- Carries a ball-bearing follower up and down, and fills a 6.2 mm gap in the raceway on which followers roll sideways into it.
- Datum: the raceway's level, and the axis of the nozzle being moved; x is negative away from it.
- Follower: 5 mm across, 2.5 mm wide, from x = -11.5 to -9. It may have 0.06 mm of vertical play.
- A separate lip closes the follower in from above. It ends at x = -21 and has an M2 screw at x = -15.3 and a 1.5 mm dowel at x = -19.4.
- Slider: a plate with its mounting face on the mid-plane, a shoulder facing down at height 8, and holes for M2 screws at x = -30.5 and -25.5, height 5.2. The recess under the shoulder starts at x = -33.5, and the plate ends at x = -21.1.
- A light barrier hangs below at height -2.5, on an M2 screw at x = -15.3. Its heel lies against the jaw's back at x = -18, so that it can't turn.
- Load: 4.5 N in placing, 24 N at the motor's peak. Followers cross all day.
- 1,200 a year.

Rolling contact all day asks for a hard surface, so the jaw is milled from 42CrMo4, hardened, then ground on its floor and lip seat. With the lip separate, a wheel can reach both faces. The seat stands 5.06 mm above the floor, which sets the play directly.

The jaw is 5.6 mm wide, 0.3 mm clear of the raceway on each side. At both edges the floor falls 0.1 mm over 1 mm, so a follower rolls up a ramp and not against a step.

The tang is cut to half width and lies on the slider's mid-plane. Its top meets the slider's shoulder, which takes the placing force. That force acts 12 mm beyond the end of the tang's top, so the screws still hold its moment by friction: 54 N mm in placing, about 6 N at the farther one, and 288 N mm and 30 N at the motor's peak. An M2 screw tightened to 500 N holds about 50 N at a friction of 0.1. The weakest section, 2.8 × 2.56 mm, is 12 mm from the follower. At 24 N it sees about 94 MPa, low for this steel. One M2 thread runs right through and serves lip and barrier from opposite ends.

CAD program (build123d, mm):

```python
"""Z jaw. The raceway's level is at z = 36.5 here; x = 0 is the nozzle's axis, and y = 0 the mid-plane."""

from collections import namedtuple
from math import acos, sin, tan
from build123d import *

TIP_Z = 16
ROLLER_D, ROLLER_Z, ROLLER_X = 5, 23, (-11.5, -9)
LEAD_IN = 1
TRACK_DROP = 0.1
TRACK_Z = ROLLER_Z - ROLLER_D / 2
JAW_W, JAW_X, JAW_Z, JAW_TANG, JAW_SCREWS = 5.6, (-18, -9.2), (34, 44.5), (-33, 39), [(-30.5, 41.7), (-25.5, 41.7)]
JAW_PLAY = 0.06
LIP_HEEL = -21
LIP_PIN_X = -19.4
LIP_PIN_D = 1.5
LIP_SCREW_X = -15.3
PITCH = {1.6: 0.35, 2: 0.4, 2.5: 0.45, 3: 0.5, 4: 0.7, 5: 0.8, 13.157: 1.337}
Y = Vector(0, 1, 0)
Z = Vector(0, 0, 1)
Bore = namedtuple("Bore", "at along d depth kind through sink", defaults=(0,))


def reamed(at, along, d, depth, through=True, sink=0):
    return Bore(Vector(at), Vector(along), d, depth, "ream", through, sink)


def tapped(at, along, d, depth, through=False):
    return Bore(Vector(at), Vector(along), d, depth, "tap", through)


def pilot(hole):
    """Diameter and full depth of the drill that goes ahead of a tap or reamer."""
    if hole.kind == "tap":
        return round((hole.d - PITCH[hole.d]) * 20) / 20, hole.depth + (0 if hole.through else 2 * PITCH[hole.d])
    if hole.kind == "ream":
        return hole.d - 0.2, hole.depth + (0 if hole.through else 0.6)
    return hole.d, hole.depth


def outline(*corners):
    """A face through corners (x, y), or (x, y, radius) where they are rounded."""
    points, spans = [Vector(c[0], c[1]) for c in corners], []
    for k, corner in enumerate(corners):
        here = points[k]
        if len(corner) < 3 or not corner[2]:
            spans.append((here, None, here))
            continue
        back, on = (points[k - 1] - here).normalized(), (points[(k + 1) % len(points)] - here).normalized()
        half = acos(back.dot(on)) / 2
        reach, crown = corner[2] / tan(half), corner[2] / sin(half) - corner[2]
        spans.append((here + back * reach, here + (back + on).normalized() * crown, here + on * reach))
    edges = []
    for (start, crown, end), after in zip(spans, spans[1:] + spans[:1]):
        if crown is not None:
            edges.append(Edge.make_three_point_arc(start, crown, end))
        if (after[0] - end).length > 1e-6:
            edges.append(Edge.make_line(end, after[0]))
    face = Face(Wire(edges))
    return face if face.normal_at().Z > 0 else -face


def panel(x0, x1, y0, y1, radius=0):
    return outline((x0, y0, radius), (x1, y0, radius), (x1, y1, radius), (x0, y1, radius))


def along_y(face, y0, y1, mode=Mode.ADD, at=Location()):
    """Extrudes a face that is drawn in x and z."""
    extrude(at * Plane.XZ.offset(-y1).location * face, amount=y1 - y0, mode=mode)


def along_x(face, x0, x1, mode=Mode.ADD, at=Location()):
    """Extrudes a face that is drawn in y and z."""
    extrude(at * Plane.YZ.offset(x0).location * face, amount=x1 - x0, mode=mode)


def bore_shape(hole):
    """A hole as the tools leave it; a blind one ends in the drill's point."""
    d, depth = pilot(hole)
    mouth = [(hole.d / 2 + hole.sink + 0.01, -0.01), (hole.d / 2, hole.sink)] if hole.sink else [(hole.d / 2, -0.01)]
    profile = [(0, -0.01), *mouth, (hole.d / 2, hole.depth)]
    if hole.through or hole.kind == "flat":
        profile += [(0, hole.depth)]
    else:
        profile += [(d / 2, hole.depth), (d / 2, depth)] * (depth > hole.depth) + [(0, depth + 0.3 * d)]
    return Plane(hole.at, z_dir=hole.along) * Solid.revolve(Plane.XZ * outline(*profile), 360, Axis.Z)


def drill(holes):
    add([bore_shape(hole) for hole in holes], mode=Mode.SUBTRACT)


JAW_BACK, JAW_FLOOR, JAW_ROOF = ROLLER_X[0] - 1, TIP_Z + TRACK_Z, TIP_Z + TRACK_Z + ROLLER_D + JAW_PLAY
JAW_LAP = panel(JAW_TANG[0] - 5, LIP_HEEL, 28, 50, 2.2)
JAW_HOLES = [tapped((x, 0, z), -Y, 2, JAW_W / 2, True) for x, z in JAW_SCREWS]
LIP_THREAD = tapped((LIP_SCREW_X, 0, JAW_ROOF), -Z, 2, JAW_ROOF - JAW_Z[0], True)  # the light barrier's screw enters it from below
LIP_PIN_SEAT = reamed((LIP_PIN_X, 0, JAW_ROOF), -Z, LIP_PIN_D + 0.03, JAW_ROOF - JAW_TANG[1])


def jaw_face(stock=0):
    """With so much stock to grind on the floor of its mouth and on the lip's seat."""
    (heel, nose), (low, top), floor, roof = JAW_X, JAW_Z, JAW_FLOOR + stock, JAW_ROOF + stock
    return outline((*JAW_TANG, 1), (heel, JAW_TANG[1], 1.1), (heel, low, 0.5), (nose, low, 0.5), (nose, floor), (JAW_BACK, floor, 1.1), (JAW_BACK, roof), (LIP_HEEL - 1.2, roof, 1.1), (LIP_HEEL - 1.2, top),
                   (JAW_TANG[0], top, 1))


def lead_ins(width, height, rise):
    """A face of the jaw's mouth from side to side: a flat between two ramps."""
    return [(side * (width / 2 + k * LEAD_IN), height + (k + 1) * rise) for side, k in ((-1, 1), (-1, -1), (1, -1), (1, 1))]


with BuildPart() as jaw:
    along_y(jaw_face(), -JAW_W / 2, JAW_W / 2)
    along_y(JAW_LAP, 0, JAW_W / 2, Mode.SUBTRACT)
    along_x(outline(*lead_ins(JAW_W, JAW_FLOOR, -TRACK_DROP), (JAW_W, JAW_ROOF), (-JAW_W, JAW_ROOF)), JAW_BACK, JAW_X[1], Mode.SUBTRACT)
    drill(JAW_HOLES + [LIP_THREAD, LIP_PIN_SEAT])

result = jaw.part
```
